- Closes the rear of a gripper's air cylinder and stops its piston. Datum: the front face of a 28 x 1.2 circlip, on which the piece bears; z forward into the cylinder.
- Housing: 28 mm bore up to z 1.15, then 26 mm. A 1 mm airway enters the wall at z 4.2 and must stay open.
- Seal: O-ring 23 x 1.5.
- Piston: must stop at z 4.3, on a 16 mm boss. A 7.6 mm screw head stands 1 mm out of that boss.
- A flat mounting plate lies 3.3 mm behind the datum.
- Air at 8 bar pushes back with 425 N.
- A fitter must be able to pull it out from the rear once the circlip is off.
- The circlip needs some slack to snap in.
- 800 a year.

Everything here is round, so it is turned from 6061-T6 bar in two chuckings and anodised. The flange is 27.9 mm across and 1 mm thick. That leaves 0.15 mm before the housing's step, enough for the circlip to snap in; air then presses the cap back onto it.

The 25.9 mm spigot ends at z 4.3 as the piston's stop. Its front edge has a 0.5 mm chamfer, because the airway is partly behind that edge. The O-ring's groove, 23.6 mm in diameter and 2 mm wide, ends 0.2 mm short of the airway and squeezes the ring by 19%.

A 9 mm pocket, 1.3 mm deep, clears the screw head by 0.3 mm. For pulling, an 8 mm boss at the rear holds a blind M3 thread. It is 3 mm high, so it ends 0.3 mm short of the plate, and its drilling, 5 mm deep at full diameter, leaves 1 mm of metal under the pocket, less the drill's point. A 140° point leaves 0.55 mm at its tip, ample for 8 bar on a 2.5 mm hole; a 118° point would leave only 0.25 mm, so drill it with the 140° one.

The part in CadQuery (millimetres):

```python
"""Cap."""

import cadquery as cq

EDGE = 0.3  # broken edges and small lead-ins
CHAMFER = 0.5
TAP_DRILL = {2.5: 2.05, 3: 2.5, 4: 3.3, 5: 4.2}
STROKE = 4.5
WALL_Z = 20  # inside of the front wall
CAP_SEAT_D, CAP_BORE_D = 28, 26  # for the flange and the O-ring of the cap; the piston's O-ring passes both untouched
CLIP_Z = 2.1
LAND_W = 0.8
STOP_H = 0.3
GUIDE_GROOVE_W = 2.5
RING_GROOVE_W = 2.4
SCREW_ROOM_D = 9
GUIDE_GROOVE_Z = STOP_H + LAND_W
RING_GROOVE_Z = GUIDE_GROOVE_Z + GUIDE_GROOVE_W + LAND_W
PISTON_L = RING_GROOVE_Z + RING_GROOVE_W + LAND_W + STOP_H
CAP_PLAY = 0.1  # off both diameters
CAP_FLANGE_T = 1
CAP_GROOVE_D, CAP_GROOVE_W, CAP_GROOVE_Z = 23.6, 2, 1.5  # squeezes the stretched ring by 19%
CAP_POCKET_DEPTH = 1.3  # for the head of the piston screw
CAP_BOSS_D, CAP_BOSS_H = 8, 3  # a grip, which ends short of the mounting face
PULLER_THREAD, PULLER_THREAD_L, PULLER_DRILL_L = 3, 4, 5  # blind M3, to draw the cap
CLIP_T = 1.2
CAP_Z = CLIP_Z + CLIP_T  # air and piston both press the cap back onto the circlip
CLOSED_Z = WALL_Z - STROKE - PISTON_L  # the piston's rear face on the cap
CAP_L = CLOSED_Z - CAP_Z

spigot_d, flange_d = CAP_BORE_D - CAP_PLAY, CAP_SEAT_D - CAP_PLAY
groove = (
    cq.Workplane("XY", origin=(0, 0, CAP_GROOVE_Z))
    .circle(CAP_BORE_D / 2)
    .circle(CAP_GROOVE_D / 2)
    .extrude(CAP_GROOVE_W)
)
cap = (
    cq.Workplane("XY")
    .circle(flange_d / 2)
    .extrude(CAP_FLANGE_T)
    .faces(">Z").edges().chamfer(EDGE)
    .faces(">Z").workplane()
    .circle(spigot_d / 2)
    .extrude(CAP_L - CAP_FLANGE_T)
    .faces(">Z").edges().chamfer(CHAMFER)  # leaves the opening airway free
    .faces("<Z").workplane()
    .circle(CAP_BOSS_D / 2)
    .extrude(CAP_BOSS_H)
    .faces("<Z").edges().chamfer(EDGE)
    .cut(groove)
    .faces(">Z").workplane()
    .hole(SCREW_ROOM_D, CAP_POCKET_DEPTH)
    .faces("<Z").workplane()
    .cskHole(PULLER_THREAD, PULLER_THREAD + 2 * EDGE, 90, PULLER_THREAD_L)
    .faces("<Z").workplane()
    .hole(TAP_DRILL[PULLER_THREAD], PULLER_DRILL_L)
)

result = cap
```
